A pair of brackets carries the small camera that a quadcopter pilot flies by. Design one that serves on either side.

- It sits on a plain upright post, 4.5 mm in diameter, between decks 29 mm apart. It is pushed on from the top end.
- Datum: the post's axis, x outward, y forward. The camera's side face lies 4.6 to 5 mm inboard. Its M2 side screw, which is also the tilt axis, is 12.7 mm forward.
- The pilot sets the height by hand over at least 20 mm. It then has to stay put in flight, with no tool or extra fastener.
- Rotor vibration should reach the camera weakened, and a knock on the camera should not break the bracket.
- Outdoor use, 10,000 a year.

Grip without a fastener, some damping and survival in a knock all point to an elastic material. The bracket is TPU, injection moulded.

A sleeve of 6.6 mm outside diameter has a 4.2 mm bore, 0.3 mm under the post, and holds by its own squeeze. How firmly is to be tested. Both mouths have a 0.3 mm chamfer, so it starts easily. At 6 mm high it can travel 29 - 6 = 23 mm between the decks.

A 1.8 mm thick arm runs forward from the inner side of the sleeve, with a 3 mm blend where it leaves. At its end a round boss, 6 mm across, reaches 4.8 mm inboard to meet the camera and has a 2.2 mm hole for the screw.

Everything is symmetric about the middle plane. Turned over, the bracket fits the other side, and the mould parts in that plane, with one side pin for the screw hole.

The model, in CadQuery:

```python
"""Camera bracket. The right one, about the middle of its sleeve; turned over it is the left one."""

import math
import cadquery as cq

M2_CLEAR = 2.2
LEAD_IN = 0.3
SOFT_GRIP = 0.3  # interference of the TPU pieces
POST_X = 14.5
STANDOFF_D = 4.5
SLEEVE_D = 6.6
SLEEVE_BORE = STANDOFF_D - SOFT_GRIP
CAMERA_W = 19.4  # 19 mm micro camera, M2 side screws
CAMERA_REACH = 12.7
BRACKET_H, BRACKET_T = 6, 1.8
BRACKET_BLEND = 3


def sleeve_mouths(piece):
    return piece.edges("%CIRCLE").filter(lambda edge: math.isclose(edge.radius(), SLEEVE_BORE / 2, abs_tol=1e-6))


BRACKET_INNER_X = -SLEEVE_D / 2
BRACKET_OUTER_X = BRACKET_INNER_X + BRACKET_T
BRACKET_BOSS_X = CAMERA_W / 2 - POST_X
BRACKET_CORNER_Y = math.sqrt((SLEEVE_D / 2) ** 2 - BRACKET_OUTER_X**2)  # where the arm meets the sleeve

boss = (
    cq.Workplane("YZ", origin=(BRACKET_BOSS_X, CAMERA_REACH, 0))
    .circle(BRACKET_H / 2)
    .extrude(BRACKET_OUTER_X - BRACKET_BOSS_X)
)

bracket = (
    cq.Workplane("XY", origin=(0, 0, -BRACKET_H / 2))
    .moveTo(BRACKET_INNER_X, 0)
    .lineTo(BRACKET_INNER_X, CAMERA_REACH)
    .lineTo(BRACKET_OUTER_X, CAMERA_REACH)
    .lineTo(BRACKET_OUTER_X, BRACKET_CORNER_Y)
    .threePointArc((SLEEVE_D / 2, 0), (BRACKET_INNER_X, 0))
    .close()
    .extrude(BRACKET_H)
    .edges("|Z")
    .edges(cq.selectors.NearestToPointSelector((BRACKET_OUTER_X, BRACKET_CORNER_Y, 0)))
    .fillet(BRACKET_BLEND)
    .union(boss)
    .faces(">Z")
    .workplane(origin=(0, 0, 0))
    .hole(SLEEVE_BORE)
)
bracket = sleeve_mouths(bracket).chamfer(LEAD_IN)
bracket = bracket.faces("<X").workplane(origin=(0, CAMERA_REACH, 0)).hole(M2_CLEAR)

result = bracket
```
